This shaft brings engine power into the gearbox of a paint sprayer: 16 N m at 3600 rpm, with jolts to 40 N m as the clutch grabs. Take the clutch-side face of its 25 × 52 × 15 mm ball bearing as zero. Toward the clutch sits a keyed hub, 22 mm long with a 20 mm bore, using a 6 × 6 × 14 mm key, and a 20 mm shaft circlip has its outer face 35.2 mm out and its loaded face 34 mm out. Toward the gears, two 65-tooth wheels of module 1.25, profile shift −0.3, lie from 71 to 87 mm with their centres 48.75 mm from the shaft and 126 degrees apart round it. A needle bearing of 12 mm bore runs from 91 to 103 mm. Grease lubricated, 2,000 hours, 600 a year.

A centre distance of 48.75 mm at module 1.25 makes 78 teeth in all, so the pinion has 13. Unshifted, fewer than 17 teeth are undercut. A shift of +0.3 exceeds the 0.24 needed and matches the wheels' −0.3.

The pinion is too small to bore for a shaft, so teeth and shaft are one piece of 16MnCr5. It is turned, keyseated and hobbed, then case hardened and ground on its seats. The teeth are 20 mm long and overlap the wheels by 2 mm at each end.

The hob needs room to leave, so 20 mm behind the teeth is turned to 13.5 mm, just under the 13.9 mm root. That is the thinnest section on the drive side: 40 N m / 483 mm³ = 83 MPa in torsion. From there to the ball bearing the shaft is 30 mm thick, for stiffness and as the bearing's shoulder. The 12 mm journal starts at the teeth, so the needles support them from 2 mm away.

The model, in CadQuery:

```python
"""Pinion shaft. Z runs toward the gears from the shaft's clutch end; the brief's zero, the ball bearing's clutch-side face, is at Z = 37."""

from math import acos, cos, degrees, pi, radians, sin, tan
import cadquery as cq

PRESS = 0.04
SPACER_T = 3
CLUTCH_L = 100
BELL_L = 90
GASKET_T = 1
S_BELL = SPACER_T + CLUTCH_L
S_CASE = S_BELL + BELL_L + GASKET_T
S_SPRING = 96
SPRING_WASHER = 2
S_PINION, S_HUB, S_BEARING, S_SHOULDER, S_PINION_TEETH = 91, 106, 128, 143, 197
PINION_BOSS_Z = 25
HOB_RUN_OUT = 20
FIRST = (1.25, 13, 65)
SHIFT = 0.3
BACKLASH = 0.1
PINION_FACE = 20
PINION_NEEDLES = (12, 18, 12)
SMALL_SEAT = 20
SMALL_KEY = (6, 6, 14, 3.5)


def polar(r, angle):
    return r * cos(radians(angle)), r * sin(radians(angle))


def turned(*profile):
    """Revolves a profile of (diameter, z) points."""
    points = [(d / 2, z) for d, z in profile]
    return cq.Workplane("XZ").polyline(points).close().revolve(360, (0, 0), (0, 1))


def gear(module, teeth, z, face, shift=0, backlash=BACKLASH):
    """A 20 degree involute gear with a tooth on +X, its root below the base circle."""
    pitch, pressure = module * teeth / 2, radians(20)
    base, root, tip = pitch * cos(pressure), pitch - module * (1.25 - shift), pitch + module * (1 + shift)

    def half(r):
        roll = acos(min(base / r, 1))
        return degrees((pi / 2 + 2 * shift * tan(pressure) - backlash / module) / teeth + tan(pressure) - pressure - tan(roll) + roll)

    step = 360 / teeth
    radii = [base + (tip - base) * f for f in (0, 0.1, 0.3, 0.6, 1)]
    outline = cq.Workplane("XY", origin=(0, 0, z)).moveTo(*polar(root, -half(root)))
    for a in (k * step for k in range(teeth)):
        rising = [polar(r, a - half(r)) for r in radii]
        falling = [polar(r, a + half(r)) for r in reversed(radii)]
        outline = (
            outline.lineTo(*rising[0])
            .spline(rising[1:], includeCurrent=True)
            .threePointArc(polar(tip, a), falling[0])
            .spline(falling[1:], includeCurrent=True)
            .lineTo(*polar(root, a + half(root)))
            .threePointArc(polar(root, a + step / 2), polar(root, a + step - half(root)))
        )
    return outline.close().extrude(face)


BALL_BEARING = (25, 52, 15)
PINION_L = S_CASE + PINION_BOSS_Z + PINION_NEEDLES[2] - S_PINION
HUB_KEY_Z = (S_HUB + S_BEARING) / 2 - S_PINION
BEARING_SEAT = BALL_BEARING[0] + 0.012  # m5

hub, bearing, shoulder, teeth = (s - S_PINION for s in (S_HUB, S_BEARING, S_SHOULDER, S_PINION_TEETH))
seat, journal, ring = SMALL_SEAT + PRESS, PINION_NEEDLES[0], S_SPRING - SPRING_WASHER - S_PINION

shaft = turned(
    (0, 0), (19, 0), (19.8, 0.4), (19.8, ring - 1.3), (19, ring - 1.3), (19, ring), (19.8, ring), (19.8, hub - 1), (seat, hub), (seat, bearing),
    (BEARING_SEAT, bearing), (BEARING_SEAT, shoulder), (30, shoulder), (30, teeth - HOB_RUN_OUT), (13.5, teeth - HOB_RUN_OUT), (13.5, teeth),
    (journal, teeth), (journal, PINION_L - 1), (10, PINION_L), (0, PINION_L),
)

# The floor of the keyseat on +X
keyseat = (
    cq.Workplane("YZ", origin=(SMALL_SEAT / 2 - SMALL_KEY[3], 0, HUB_KEY_Z))
    .slot2D(SMALL_KEY[2], SMALL_KEY[0], 90)
    .extrude(5)
)

pinion = shaft.union(gear(*FIRST[:2], teeth, PINION_FACE, SHIFT)).cut(keyseat)

result = pinion
```
